- The lower run of a cable chain, 18 wide and 14 high, needs a bed to lie in under a printer's moving table.
- Datum: the underside of the rear frame beam, at mid-width, on the chain's centre line.
- Beam: 40 deep, with a slot across the chain's direction for M5 nuts.
- The chain lies 19 below the datum and reaches 411 in front of it.
- Its end bracket takes two M3 screws at ±4, 181 in front. A cord grip takes two at ±10, 167 in front.
- Behind the grip, cords of 6.8 and 3 leave sideways to the left.
- The bench is 25 below the datum. From 230 in front onward, a case stands 18 to the left.
- There is nothing to fix to except the rear beam.
- Load: chain and cords, about 3 N, moving with the table.
- 800 a year.

Held only at the rear, this is a cantilever 400 long with 4.5 of air beneath its floor. A flat steel strip 1.5 thick would sag 6.3 mm under its own weight and rub on the bench. So I fold up walls 16 high: the channel's second moment is about 2,200 mm⁴, and 3 N at its tip bends it 0.14 mm.

The channel is 31 wide outside and 28 inside, which leaves the chain 5 each side and passes the case by 2.5. It runs 420 forward, 9 past the chain's furthest contact.

At the beam the walls rise and fold outward into two ears, with M5 holes 54 apart. Holes for four clinch nuts take the bracket and grip, because no hand reaches under the floor. The grip's two holes end only 0.4 short of the bends. Cut in the flat sheet, they would be pulled out of round by folding, and their nuts might not hold. So the blank leaves these two out: they are drilled to 4.2 after folding, from below, where no wall is in the drill's way. Their nuts are pressed in against an anvil whose edge is rounded to the bend's inside radius of 1.5. DC01 folds well. The walls' edges are broken by a mill, as cords cross them, and the tray is powder coated.

The model, in CadQuery:

```python
"""Chain tray. Origin: the underside of the rear beam, on the chain's centre. The chain's lower run lies in it."""

import cadquery as cq

SIDES = (-1, 1)  # left, right
CLEAR = {2: 2.6, 2.5: 2.9, 3: 3.4, 4: 4.5, 5: 5.5, 8: 8.5}  # clearance holes
COVER = 1.5
CLINCH = {3: (4.2, 6.3, 1.5), 4: (5.4, 7.9, 2)}  # self-clinching nuts: hole, body, height
BAR = 40
REAR_Y = 210
FOOT_H = 25
CARRIER_Z = 96
CHAIN_H = 14
CHAIN_R = 38
CHAIN_FIXED_Y = 10
CHAIN_SCREWS = [(-4, 19), (4, 19)]
GRIP_Y = 33
GRIP_SCREWS = 20
TRAY_W, TRAY_FRONT, TRAY_WALL, TRAY_SCREW = 31, -210, 16, 27

CHAIN_END_SCREWS = [*CHAIN_SCREWS, *[(side * GRIP_SCREWS / 2, GRIP_Y) for side in SIDES]]  # of an end bracket and its cord grip, from the pivot
TRAY_Z = CARRIER_Z - CHAIN_H - 2 * CHAIN_R  # top of its floor

t, w, front, ear, floor = COVER, TRAY_W / 2, TRAY_FRONT - REAR_Y, BAR / 2, TRAY_Z - FOOT_H
bottom = floor - t
top = bottom + TRAY_WALL
tip = TRAY_SCREW + 10 - t

# floor and side walls, bent with an inner radius of t
channel = (
    cq.Workplane("XZ", origin=(0, ear, 0))
    .moveTo(-w, top)
    .lineTo(-w, floor + t)
    .tangentArcPoint((-w + 2 * t, bottom), relative=False)
    .lineTo(w - 2 * t, bottom)
    .tangentArcPoint((w, floor + t), relative=False)
    .lineTo(w, top)
    .lineTo(w - t, top)
    .lineTo(w - t, floor + t)
    .tangentArcPoint((w - 2 * t, floor), relative=False)
    .lineTo(-w + 2 * t, floor)
    .tangentArcPoint((-w + t, floor + t), relative=False)
    .lineTo(-w + t, top)
    .close()
    .extrude(ear - front)
)

# ear that rises from the wall and folds out under the beam
hanger = (
    cq.Workplane("XZ", origin=(0, ear, 0))
    .moveTo(w - t, floor + t)
    .lineTo(w - t, -2 * t)
    .tangentArcPoint((w + t, 0), relative=False)
    .lineTo(tip, 0)
    .lineTo(tip, -t)
    .lineTo(w + t, -t)
    .tangentArcPoint((w, -2 * t), relative=False)
    .lineTo(w, floor + t)
    .close()
    .extrude(2 * ear)
)

tray = (
    channel.union(hanger)
    .union(hanger.mirror("YZ"))
    .copyWorkplane(cq.Workplane("XY"))
    .pushPoints([(side * TRAY_SCREW, 0) for side in SIDES])
    .hole(CLEAR[5])
    # the grip's two are not in the blank: drilled from below after folding, nuts pressed in against an anvil with its edge rounded 1.5
    .copyWorkplane(cq.Workplane("XY"))
    .pushPoints([(x, CHAIN_FIXED_Y + y - REAR_Y) for x, y in CHAIN_END_SCREWS])
    .hole(CLINCH[3][0])
)

result = tray
```
